- Fixing lug for sheet-metal guards round chains and belts. Each machine has nine, so 2,700 a year.
- One edge is joined to the guard's wall, which is 1.5 mm sheet.
- An M6 stud or screw passes through it, 12 mm from the wall. Its nut is 10 mm across flats, and a socket must fit over it.
- On some lugs an M6 weld nut sits on the underside instead.
- Guards are welded by hand, so hole positions scatter by about half a millimetre.
- Load: a knock of 200 N on the guard, passed on by a single lug, plus vibration.
- Fingers touch it when the guard is taken off.

One lug has to serve every place on the guards, so it is a plain square, 24 × 24 × 3 mm, with its hole in the middle. That puts the screw 12 mm from the wall, whichever face is up.

At the welded edge 200 N × 12 mm / 36 mm³ gives 67 MPa in S235. The guard's own 1.5 mm sheet would see four times that, which is why the lug is a separate, thicker piece and not a folded ear.

The 7 mm hole leaves half a millimetre all round an M6 screw for the scatter of welding. The two free corners are rounded to 2 mm for fingers; the two on the welded edge stay square, to give the bead its full length. Left as the laser cuts them, the edges of both faces would be sharp and could cut those fingers, so the outline is broken by 0.3 mm on both faces, by tumbling the lugs before they are welded on. Along the welded edge the bead fills the break. Even at 2,700 a year it is nested in the laser's sheet offcuts, with no die to pay for.

The model, in FreeCAD:

```python
"""Case tab, drawn about its hole; its edge toward -Y is welded to the guard's wall."""

import FreeCAD as App
import Part
from FreeCAD import Vector

CASE_TAB = 24
CASE_TAB_T = 3
EDGE_BREAK = 0.3  # by tumbling, before the tab is welded on

width = CASE_TAB
height = CASE_TAB
thickness = CASE_TAB_T

w, h = width / 2, height / 2
tab = Part.makeBox(width, height, thickness, Vector(-w, -h, 0))
corners = [e for e in tab.Edges if e.BoundBox.ZLength > thickness / 2 and e.CenterOfMass.y > 0]
tab = tab.makeFillet(2, corners)
tab = tab.makeChamfer(EDGE_BREAK, [e for e in tab.Edges if e.BoundBox.ZLength < thickness / 2])  # the outline, on both faces
tab = tab.cut(Part.makeCylinder(7 / 2, thickness + 2, Vector(0, 0, -1)))

result = tab
Part.show(result)
```
